A small lid on top of a garden robot covers its keypad and height dial. This part is the fixed half of the lid's hinge.
Datum: the pin's axis, at the middle of the lid; x forward, z up, mm.
- It stands on a flat plastic floor 14 below the axis. The floor is 2.5 thick, with two holes for 2.9 × 9.5 screws from below, at x 7, y ±6.
- Pin: a coiled spring pin, 3.15 to 3.35 across when free, 50 long. It must stay put here while the lid turns on it.
- The lid's inner lugs begin at y ±14.5. The lid weighs about 80 g, passes closely over the hinge and opens by 100 degrees.
- Rain reaches it, and nobody will grease it.
- 20,000 a year.

Acetal suits a wet, ungreased hinge: it takes up little water and lets the lid's lugs rub with little wear. Injection moulding gives the shape in one shot.

The block is 28 mm wide at its foot, which leaves 0.5 mm to the lug on each side. It rises only 3.5 mm above the pin's axis and is rounded there, so the lid can swing round it.

It is cored out from below to walls of about 1.8 mm, as a solid block this size would sink and warp. The pin is squeezed in 3.0 mm holes through the two side walls, which hold it still. Two bosses inside take the screws: of the 9.5 mm length, 7 mm bites into holes about 12 mm deep, so the tips never bottom.

The part in build123d (millimetres):

```python
"""Hinge block. Drawn in the robot's own axes: the pin's axis, the brief's datum, lies at x 103, z 260."""

import functools
import math
from build123d import *

DRAFT = 1.0
SMALL_PILOT = 2.3
PIN_TIGHT = 3
LID_FLOOR = 246
LID_PIVOT = (103, 260)


def slope(degrees):
    return math.tan(math.radians(degrees))


def rectangle(x0, x1, y0, y1):
    return [(x0, y0), (x1, y0), (x1, y1), (x0, y1)]


def mitre(a, b):
    """The step that lies 1 from two faces with the normals a and b."""
    return (a + b) / (1 + a.dot(b))


def rounded(points, radii):
    """A closed wire through corners, each rounded to its radius."""
    p, edges, arcs = [Vector(v) for v in points], [], []
    for k, r in enumerate(radii):
        if not r:
            arcs.append([p[k]] * 3)
            continue
        a, b = (p[k - 1] - p[k]).normalized(), (p[(k + 1) % len(p)] - p[k]).normalized()
        half = math.radians(a.get_angle(b)) / 2
        arcs.append((p[k] + a * (r / math.tan(half)), p[k] + (a + b).normalized() * (r / math.sin(half) - r), p[k] + b * (r / math.tan(half))))
    for k, r in enumerate(radii):
        edges += [Edge.make_three_point_arc(*arcs[k])] if r else []
        edges.append(Edge.make_line(arcs[k][2], arcs[(k + 1) % len(p)][0]))
    return Wire(edges)


def grown(corners, radii, by, z):
    """The wire of a plan at height z, moved outward."""
    p = [Vector(c) for c in corners]
    radii = radii if isinstance(radii, (list, tuple)) else [radii] * len(p)
    hand = math.copysign(1, sum(p[k - 1].cross(p[k]).Z for k in range(len(p))))
    out = [(p[k] - p[k - 1]).cross(Vector(0, 0, hand)).normalized() for k in range(len(p))]
    turns = [(out[k], out[(k + 1) % len(p)]) for k in range(len(p))]
    return rounded([v + mitre(a, b) * by + Vector(0, 0, z) for v, (a, b) in zip(p, turns)],
                   [r and max(r + by * math.copysign(1, a.cross(b).Z * hand), 0.3) for r, (a, b) in zip(radii, turns)])


def prism(corners, root, tip, radii=0, grow=0.0, draft=DRAFT, plane=Plane.XY):
    """A plan drawn from its root to its tip, where it is smaller by the draft."""
    if not draft:
        return plane * Solid.extrude(Face(grown(corners, radii, grow, root)), (0, 0, tip - root))
    return plane * Solid.make_loft([grown(corners, radii, grow, root), grown(corners, radii, grow - abs(tip - root) * slope(draft), tip)], True)


def peg(x, y, root, tip, d, draft=0.6, plane=Plane.XY):
    """A boss or hole, d across at its tip."""
    at, length = Plane((x, y, root), z_dir=(0, 0, tip - root)), abs(tip - root)
    return plane * (Solid.make_cone(d / 2 + length * slope(draft), d / 2, length, at) if draft else Solid.make_cylinder(d / 2, length, at))


def bore(x, y, z0, z1, d, plane=Plane.XY):
    return peg(x, y, z0, z1, d, 0, plane)


def pilot(x, y, mouth, end, d, plane=Plane.XY):
    """The cored hole for a thread-forming screw."""
    return peg(x, y, mouth, end, d + 0.15 - 2 * abs(end - mouth) * slope(0.6), 0.6, plane)


SIDE = Plane((0, 0, 0), (1, 0, 0), (0, -1, 0))  # (x, z) as seen from the right; heights run to the right


def across(profile, y0, y1, radii=0, grow=0.0):
    return prism(profile, -y0, -y1, radii, grow, 0, SIDE)


def plus(*shapes):
    add(list(shapes), clean=False)


def minus(*shapes):
    add(list(shapes), mode=Mode.SUBTRACT, clean=False)


def hinge_block_body(wall=0.0):
    x, z = LID_PIVOT
    side = across([(x - 3.7, LID_FLOOR - 2), (x + 13.5, LID_FLOOR - 2), (x + 13, z - 3), (x + 4, z + 3.5), (x - 3.4, z + 3.5)], -20, 20, (0, 0, 3, 4, 3.4), -wall)
    return side & prism(rectangle(x - 20, x + 20, -14, 14), LID_FLOOR - wall, 280, grow=-wall, draft=0.6)


@functools.cache
def make_hinge_block():
    x, z = LID_PIVOT
    with BuildPart() as block:
        add(hinge_block_body())
        minus(hinge_block_body(1.8), prism(rectangle(x - 1.85, x + 11.6, -12.15, 12.15), LID_FLOOR - 1, LID_FLOOR + 2, draft=0.6, grow=0.08))
        plus(*(peg(x + 7, y, z + 4, LID_FLOOR, 5.4) & hinge_block_body(0.9) for y in (-6, 6)), *(peg(x + 7, y, LID_FLOOR + 2, LID_FLOOR, 5.4) for y in (-6, 6)))
        minus(*(pilot(x + 7, y, LID_FLOOR - 1, z - 2, SMALL_PILOT) for y in (-6, 6)), bore(x, z, -20, 20, PIN_TIGHT, SIDE))
    return block.part


result = make_hinge_block()
```
